- Upper half of the housing of a small worm drive that turns a mop or brush under a cleaning robot.
- Datum: spindle axis (z up), with z = 0 at the joint with the lower half. The worm's axis lies in the joint, along x at y = −20.
- Motor: 24.4 mm across, x = 17 to 48, with a 6.3 mm nose toward the worm and a 6 mm boss at the back, up to x = 49.5, with the wires above it; 7 W, needs air.
- Worm: 9.6 mm across, x = −7 to 9. Its bearing, 6 mm across, x = −12 to −9, takes 25 N either way.
- Worm wheel: 33.5 mm across, top at z = 2.5; journal 6 mm, up to z = 8.5. It pushes up with 10 N.
- Lower half: 2.4 mm pilot holes at (−19, 12), (53.5, −27) and (36, −37.7). The first two have spigots 4.4 mm across and 1.2 mm high.
- Stay below z = 16.
- Greased inside, damp outside.
- 180,000 a year.

Everything that turns lies half in this cover, so its seats must line up with those below. Splitting the housing at the worm's axis lets both halves come straight out of simple moulds. PA6 is tough and stands grease and a warm motor.

Two recesses, 4.5 mm across, fit over the spigots and place the cover. Three lugs, 3 mm thick, take the screws.

The bearing sits in a half groove of 6.04 mm. Both halves together give its outer ring about 12 mm² of shoulder, so 25 N presses with 2 MPa. The motor lies in a 2 mm shell, and an 18 × 12 mm window in the shell cools it. The draft of the end walls narrows the motor's room upward: it leaves 0.27 mm at each end at the joint, and 0.15 mm at the motor's top. A room 0.13 mm shorter at each end would leave only 0.02 mm there, less than a moulding of this length scatters. The lower half's end walls lean in the same way, so its designer is asked for the same room: 0.27 mm at each end at the joint, and 0.15 mm at the motor's underside.

Over the wheel the roof is 2 mm thick. Its middle is thickened down to z = 2.7, 0.2 mm above the hub, and takes the upward push there. The 6.2 mm hole through it guides the journal. The channel over the worm leaves 0.5 mm for grease. The highest point is the motor's shell, at 14.2 mm.

CAD program (CadQuery, mm):

```python
"""Worm cover."""

import cadquery as cq

DRAFT = 0.55
CLEAR = 3.3
BOSS = 6.0
MOTOR_D = 24.4
MOTOR_L = 31
WORM_MODULE = 0.8
WORM_TEETH = 40
WORM_D = 8
WORM_X = (-7, 9)
WORM_Y = -(WORM_MODULE * WORM_TEETH + WORM_D) / 2
WORM_MOTOR_X = 17
THRUST_X = -12
WORM_LUG_T = 3
WORM_SCREWS = [(-19, 12), (53.5, -27), (36, -37.7)]


def rect(x0, x1, y0, y1, z0, z1, r=0, draft=DRAFT):
    """The outline at z0, narrowing toward z1."""
    outline = cq.Sketch().rect(x1 - x0, y1 - y0)
    if r:
        outline = outline.vertices().fillet(r)
    plane = cq.Workplane("XY", origin=((x0 + x1) / 2, (y0 + y1) / 2, z0))
    return plane.placeSketch(outline).extrude(z1 - z0, taper=draft)


def disc(d, z0, z1, draft=0):
    return cq.Workplane("XY", origin=(0, 0, z0)).circle(d / 2).extrude(z1 - z0, taper=draft)


def discs(d, places, z0, z1):
    return cq.Workplane("XY", origin=(0, 0, z0)).pushPoints(places).circle(d / 2).extrude(z1 - z0)


def across(d, x0, x1):
    """A cylinder on the worm's axis."""
    return cq.Workplane("YZ", origin=(x0, WORM_Y, 0)).circle(d / 2).extrude(x1 - x0)


def cradle(d, a, b, z):
    return across(d, -20, 60).intersect(rect(a, b, -50, 10, z, 20))


x0, x1 = WORM_MOTOR_X, WORM_MOTOR_X + MOTOR_L

part = (
    disc(39, 0, 6.5, DRAFT)
    .union(rect(WORM_X[0] - 2.6, x0, WORM_Y - 7.3, -12, 0, 7.3, 2))
    .union(cradle(MOTOR_D + 4, x0 - 2.2, x1 + 2.2, 0))
    .union(cradle(9.8, THRUST_X - 1.7, WORM_X[0] - 1, 0))
    .cut(disc(35.2, -1, 4.5, DRAFT))
    .cut(rect(WORM_X[0] - 0.6, x0 - 2.2, WORM_Y - 5.4, -14, -1, 5.3, 1))
    # The motor's room: the end walls' draft leaves 0.15 of the 0.28 at the motor's top
    .cut(cradle(MOTOR_D, x0 - 0.28, x1 + 0.28, -1))
    # The seat of the bearing that takes the worm's thrust both ways, and a window that cools the motor
    .cut(cradle(6.04, THRUST_X - 0.08, THRUST_X + 3.08, -1))
    .cut(across(4.6, THRUST_X - 3, 0))
    .cut(rect(x0 + 10, x1 - 3, WORM_Y - 6, WORM_Y + 6, 9, 16, 2, draft=0))
    .cut(across(6.6, x0 - 3, x0 + 1))
    .cut(across(14, x1 - 1, x1 + 3))
    .union(disc(14, 2.7, 5))
)

lugs = (
    cq.Workplane("XY")
    .moveTo(51, -28.5).rect(4, 3)
    .moveTo(36, -34.4).rect(4, 3.4)
    .moveTo(-16.6, 10.5).rect(2.4, 2.4)
    .extrude(WORM_LUG_T)
)

result = (
    part
    .union(disc(10, 6, 8.5))
    .union(discs(BOSS + 0.8, WORM_SCREWS, 0, WORM_LUG_T))
    .union(lugs)
    .cut(disc(6.2, 0, 9))
    .cut(discs(CLEAR, WORM_SCREWS, -1, WORM_LUG_T + 1))
    .cut(discs(4.5, WORM_SCREWS[:2], -1, 1.4))
)
```
